This is the top cover of a robot's docking tower, and it carries the emergency stop. All sizes are from the floor and from the tower's front middle.

Under it is a plastic neck with a flat top, about 440 mm wide and 230 mm deep. That top rises 8.5° to the rear, and its plane passes 1,010 mm up at the front. It is 3 mm thick and stands on four open screw wells, which are to be hidden and lie about 120 mm from the button. It has a 44 mm hole 130 mm back from the front.

The stop button needs a standard 22 mm panel hole above that one. People hit it hard; allow 250 N.

In front, a dark upright panel ends 938 mm up, with its face 12 mm back. Continue that face up to the top without a visible break. A rim on either side leaves a 211 mm wide view between its ends, which are rounded off at the top. Behind them it is cut away 226 mm wide, and open to the tower's inside. Splashes and detergent; 2,000 a year.

I make top and front as one skin: a tongue rises from the dark panel and rolls over into the sloping top. No seam then crosses the bend or lets water in above the button.

It is injection moulded in dark grey ABS, 3 mm thick and unpainted, to match the panel. The tongue is 222 mm wide, like the panel, and starts 1 mm above it. That gap is a visible break, which the brief rules out, and splashes get in through it over the panel's edge. Once the cap is glued on, it must be filled flush with dark grey neutral-cure silicone. At 210 mm the tongue would leave 0.5 mm of the view open at either side, and behind the rim's ends an 8 mm wide hole through which splashes fall into the tower. At 222 mm its edges lie behind those ends, 2 mm from the sides of the cut-away. A strip of closed-cell foam, stuck behind each edge before the cap goes on, fills the room between that edge, the rim and the neck. The tongue leans back 1.4 mm over its height, which lets its faces draw upward from the mould. Upright side edges would scuff over their 76 mm, so each leans in 0.7 mm toward the top. The bend has a 24 mm outside radius.

The top overhangs the neck's upper edge by at least 13 mm, which keeps drips off the joint. The button's hole is 23 mm, a little over the standard 22.3 mm, because it is upright in a sloping skin. The neck supports the skin right up to its 44 mm hole, but the neck's top itself hangs between its screw wells, so a blow on the button bends both. Glued together they are 6 mm thick. Taken as a disc that rests on a circle through the wells, they give about 5 mm under 250 N, at 18 MPa; ABS bears about 40.

The cap is glued on, over the whole of the neck's top: with glue only round the edge, the stress would double to 36 MPa. The price is that the screws in the neck's wells can't be reached afterwards.

CAD program (CadQuery, mm):

```python
"""Station cap."""

import cadquery as cq

STATION_PLAN = ((40, 0), (115, 2), (192, 36), (250, 110), (264, 172), (250, 262), (190, 310), (60, 310))
ST_RAKE = 0.15
ST_CAP = 1013
ST_PANEL_Y = 12
ST_OPENING = 105
ST_STOP_Y = 130


def shifted(points, gap):
    """The corners of an open polygon whose edges have each moved to their right by a gap."""
    p = [cq.Vector(*q) for q in points]
    ways = [(b - a).normalized() for a, b in zip(p, p[1:])]
    normals = [cq.Vector(w.y, -w.x) for w in ways]
    out = []
    for q, m, n in zip(p, normals[:1] + normals, normals + normals[-1:]):
        move = (m + n) * (gap / (1 + m.dot(n)))
        out.append((q.x + move.x, q.y + move.y))
    return out


def spline_point(poles, knots, t):
    """The point at t on a cubic B-spline."""
    k = max(i for i in range(3, len(poles)) if knots[i] <= t)
    d = list(poles[k - 3 : k + 1])
    for r in range(1, 4):
        for j in range(3, r - 1, -1):
            low, high = knots[j + k - 3], knots[j + 1 + k - r]
            a = (t - low) / (high - low)
            d[j] = d[j - 1] * (1 - a) + d[j] * a
    return d[3]


def ring(half, z, inset=0.0):
    """A fair closed curve inside a symmetric polygon, of which half is the right side from front to rear."""
    corners = shifted([(0, half[0][1]), *half, (0, half[-1][1])], -inset)
    stops = [0.0] + [k + 0.5 for k in range(1, len(half) - 1)] + [float(len(half))]
    knots = stops[:1] * 3 + stops + stops[-1:] * 3
    curve = cq.Workplane("XY", origin=(0, 0, z))
    for s in (1, -1):
        poles = [cq.Vector(s * x, y) for x, y in corners[::s]]
        curve = curve.spline(
            [spline_point(poles, knots, t) for t in stops],
            tangents=[
                (poles[1] - poles[0]) * (3 / (stops[1] - stops[0])),
                (poles[-1] - poles[-2]) * (3 / (stops[-1] - stops[-2])),
            ],
            parameters=stops,
            scale=False,
        )
    return curve.wire()


def tongue_room():
    """It bounds the tongue's sides: 222 apart at its foot, like the panel's, and each leaning in 0.7 over the 76 above, for draft."""
    low, high = ST_OPENING + 6.1, ST_OPENING + 4.8  # half widths under the foot and over the top
    return cq.Workplane("XZ").polyline([(-low, 928), (low, 928), (high, 1069), (-high, 1069)]).close().extrude(-60)


def cap_block(depth):
    """All that lies behind the cap's side view at a depth under its face: a tongue that rises from the panel and rolls over into the top."""
    foot, knee, tail = shifted(
        (
            (ST_PANEL_Y, 939),
            (ST_PANEL_Y + 1.4, ST_CAP + ST_RAKE * (ST_PANEL_Y + 1.4)),
            (330, ST_CAP + ST_RAKE * 330),
        ),
        depth,
    )
    return (
        cq.Workplane("YZ", origin=(-260, 0, 0))
        .polyline([(foot[0], 939), knee, tail, (tail[0], 939)])
        .close()
        .extrude(520)
        .edges(cq.selectors.NearestToPointSelector((0, *knee)))
        .fillet(24 - depth)
    )


room = ring(STATION_PLAN, 1000, 26).extrude(80).union(tongue_room())
part = cap_block(0).cut(cap_block(3)).intersect(room)

# for a 22 mm button; wider than the standard 22.3, as it is upright in a sloping skin
button = cq.Workplane("XY", origin=(0, ST_STOP_Y + 0.1, 1000)).circle(23 / 2).extrude(70)

result = part.cut(button)
```
